- Job: hold a patient's fingertip against the cover on its back, so that an air actuator above can open a clenched finger.
- The actuator opens with up to 0.17 N m about the last joint, which is about 9 N on the pad 20 mm ahead of it.
- The cover's side edges lie in one plane, 23 mm apart outside, 6 mm below the last joint. The cover ends in a rounded nose 36 mm ahead of the joint.
- Behind the joint the pocket is also sewn to the next panel, which starts 8.5 mm back.
- The finger is 20 mm wide, and its tip droops 19 degrees below the plane of those edges.
- The patient must feel what the finger touches. Behind the last joint the finger's underside should stay bare as far as possible.
- Quantity: 25,000 a year.

This piece is a sling for the finger's pad. The 9 N goes into two long side seams, so the cloth can be thin and soft. I choose 1.5 mm stretch cloth, set over a fingertip form so that the end is closed and smooth where the patient touches things.

The depth follows the drooping fingertip. Below the straight seam plane it is 5.5 mm near the joint, 8.5 mm at 11 mm ahead and 11 mm from 22 mm ahead onward. A pocket of one depth would either hang loose under the joint or squeeze the pad.

The nose rounds off over 11 mm and the width is 23 mm, both to meet the cover edge to edge. At the rear the pocket runs to 19 mm behind the joint, so it laps the next panel by 10.5 mm and is held on both sides of the bend. Beyond that the pocket leaves the underside of the finger open.

CAD program (build123d, mm):

```python
"""Finger pocket, drawn palm side up: +z points to the palm, and z = 0 is the plane of the side edges.
The origin lies 6 mm below the last joint, and -y runs to the fingertip."""

import functools
import math
from bisect import bisect
from itertools import accumulate
from build123d import *

FINGER_W = 23
CLOTH_T, FULL, SKIRT = 1.5, 2.5, 3
TIP_END = -36
TIP_NOSE = 11
POCKET_ROWS = ((-36, 11), (-22, 11), (-11, 8.5), (2, 5.5), (19, 6))  # (y, depth), palm side


def between(rows, y):
    """The row at y, on curves that pass through the given rows and never overshoot them."""
    y = min(max(y, rows[0][0]), rows[-1][0])
    rates = [[(v - u) / (b[0] - a[0]) for u, v in zip(a, b)] for a, b in zip(rows, rows[1:])]
    slopes = [rates[0], *([2 * p * q / (p + q) if p * q > 0 else 0 for p, q in zip(a, b)] for a, b in zip(rates, rates[1:])), rates[-1]]
    k = min(bisect([r[0] for r in rows], y), len(rows) - 1) - 1
    h = rows[k + 1][0] - rows[k][0]
    t = (y - rows[k][0]) / h
    return [(1 + 2 * t) * (1 - t) ** 2 * a + t * (1 - t) ** 2 * h * p + t * t * (3 - 2 * t) * b + t * t * (t - 1) * h * q
            for a, b, p, q in zip(rows[k], rows[k + 1], slopes[k], slopes[k + 1])][1:]


def spaced(line, count):
    """So many points at even steps along a fine line of points."""
    run = [0, *accumulate(math.dist(a, b) for a, b in zip(line, line[1:]))]
    spots = [(bisect(run, s := run[-1] * k / (count - 1)) - 1, s) for k in range(1, count - 1)]
    return [line[0], *(tuple(u + (v - u) * (s - run[i]) / (run[i + 1] - run[i]) for u, v in zip(line[i], line[i + 1])) for i, s in spots), line[-1]]


def vault(x0, ridge, x1, high, full=FULL):
    """A cross-section from x1 over the ridge to x0, with a skirt below the seam. Fullness 2 is an ellipse."""
    turns = [k * math.pi / 120 for k in range(61)]
    right = [(ridge + (x1 - ridge) * math.cos(t) ** (2 / full), high * math.sin(t) ** (2 / full)) for t in turns[:-1]]
    left = [(ridge + (x0 - ridge) * abs(math.cos(t)) ** (2 / FULL), high * math.sin(t) ** (2 / FULL)) for t in turns[::-1]]
    return [(x1, -SKIRT), *right, *left, (x0, -SKIRT)]


def arch(y, points):
    curve = Edge.make_spline([Vector(x, y, z) for x, z in points], parameters=list(range(len(points))))
    return Wire([curve, Edge.make_line(curve @ 1, curve @ 0)])


@functools.cache
def hand_form(rows, inset=0, nose=0, past=4, blunt=0.015):
    """A smooth solid along y through the rows, less inset all round. It runs past its open ends; nose rounds off the first."""
    first = rows[0][0] + (inset + blunt * nose if nose else -past - inset)
    last = rows[-1][0] + past + inset
    fine = []
    for k in range(301):
        y = first + (last - first) * (k / 300) ** 1.5
        x0, ridge, x1, high, full = between(rows, y)
        lean = [inset * min(math.hypot(1, b - a), 2.5) for a, b in zip(between(rows, y - 0.5), between(rows, y + 0.5))]
        s = max(rows[0][0] + nose - y, 0) / (nose - inset) if nose else 0
        middle, half = (x0 + lean[0] + x1 - lean[2]) / 2, (x1 - lean[2] - x0 - lean[0]) / 2 * math.sqrt(1 - s * s)
        fine.append((y, middle - half, ridge + (middle - ridge) * s * s, middle + half, (high - lean[3]) * math.sqrt(1 - s ** 3), full))
    count = min(max(round((last - first) / 3.5), 8), 30)
    return Solid.make_loft([arch(y, spaced(vault(*row), 15)) for y, *row in spaced(fine, count)])


def pocket_form(inset=0):
    return hand_form(tuple((y, -FINGER_W / 2, 0, FINGER_W / 2, deep, FULL) for y, deep in POCKET_ROWS), inset, TIP_NOSE)


outer = pocket_form()
inner = pocket_form(CLOTH_T)
y0 = TIP_END - 1
y1 = POCKET_ROWS[-1][0]
sides = (-150, 150)

with BuildPart() as panel:
    add(outer)
    with Locations((sides[0], y0, 0)):
        Box(sides[1] - sides[0], y1 - y0, 60, align=Align.MIN, mode=Mode.INTERSECT)
    add(inner, mode=Mode.SUBTRACT)

result = panel.part
```
